- Keeps an endless toothed belt engaged in the clamp by which it pulls a robot's slide.
- Datum: the slide's face. The clamp stands out from it, 50 long in the belt's direction. A raised heel fills the first 18 mm. The belt, 25 wide, lies from 19 to 44 with its back level with the heel's top.
- The heel has two M5 threads, 9 from the slide's face and 17.5 either side of the middle.
- A fixed beam passes at 48; nothing on the slide may touch it.
- The belt goes on sideways from the beam's side, so that side must stay free of fixings.
- Belt pull: up to 1,323 N at the motor's peak, both ways.
- 300 a year, indoors.

Since the belt enters from the far side, the cap can only be held along one edge, and it works as a short cantilever. That decides its thickness.

Suppose the belt lifted with its full 1,323 N, much more than the teeth can raise. The heel can't hold the plate down, so it bends over the screws. The belt's middle is 22.5 mm beyond them, so the moment is 29.8 N·m. The section through the two holes, 39 wide and 5 thick, sees 183 MPa; S235 yields at 235, so it holds, but with only 28% to spare. The two screws would share about 5.0 kN by leverage, within reach of M5. The belt itself is the weaker piece: 12 teeth on its pulley bear 1,100 N, and the ten in the clamp, at the same load each, only 917 N, so the motor's torque must be limited to 69% of its peak.

The plate is 42 × 50 mm, laser-cut and zinc plated. It starts 1 mm off the slide's face, so that it can't bind there, and ends at 43, 5 mm short of the fixed beam. It bears on the heel, level with the belt's back; this keeps the teeth down without crushing the belt. Two 5.5 mm holes and 3 mm corner radii complete it.

CAD program (FreeCAD, mm):

```python
"""Kick belt cap.

x runs from the slide towards the fixed beam, y along the belt, z up.
The slide's face is at x = 72, the clamp's middle at y = 0 and the heel's top at z = -74.7.
"""

import math
import FreeCAD as App
import Part
from FreeCAD import Vector

UP = Vector(0, 0, 1)


def about(middle, half):
    return middle - half, middle + half


CARRIAGE = Vector(1756, 0, 650)
SLIDE = CARRIAGE + Vector(-130, 190, 240)
CLEARANCE = {3: 3.4, 4: 4.5, 5: 5.5, 6: 6.6, 8: 9, 12: 13.5}
BELT_PITCH, BELT_BACK = 5, 1.17  # HTD 5M: 12 teeth in mesh with its pulley bear 1100 N
KICK_TEETH = 24
CAP_T = 5
KICK_R = KICK_TEETH * BELT_PITCH / math.tau
KICK_PULLEY_Z = 145
SLIDE_X = (60, 72)
KICK_PITCH = KICK_PULLEY_Z + KICK_R + CARRIAGE.z - SLIDE.z
CLAMP_X = (SLIDE_X[1], 115)
CLAMP_HALF = 25
CLAMP_CAP_Z = KICK_PITCH + BELT_BACK
CLAMP_CAP_SCREWS = [Vector(SLIDE_X[1] + 9, y, CLAMP_CAP_Z + CAP_T) for y in about(0, 3.5 * BELT_PITCH)]  # ISO7380 M5x16


def clear(shape, spots, d, grip):
    """Clearance holes through the grip, down from where the screws' heads bear."""
    holes = [Part.makeCylinder(CLEARANCE[d] / 2, grip, spot, -UP) for spot in spots]
    return shape.cut(holes)


cap = Part.makeBox(
    CLAMP_X[1] - CLAMP_X[0] - 1, 2 * CLAMP_HALF, CAP_T,
    Vector(CLAMP_X[0] + 1, -CLAMP_HALF, CLAMP_CAP_Z),
)
cap = cap.makeFillet(3, [e for e in cap.Edges if e.BoundBox.ZLength > CAP_T / 2])
cap = clear(cap, CLAMP_CAP_SCREWS, 5, CAP_T)

result = cap
Part.show(result)
```
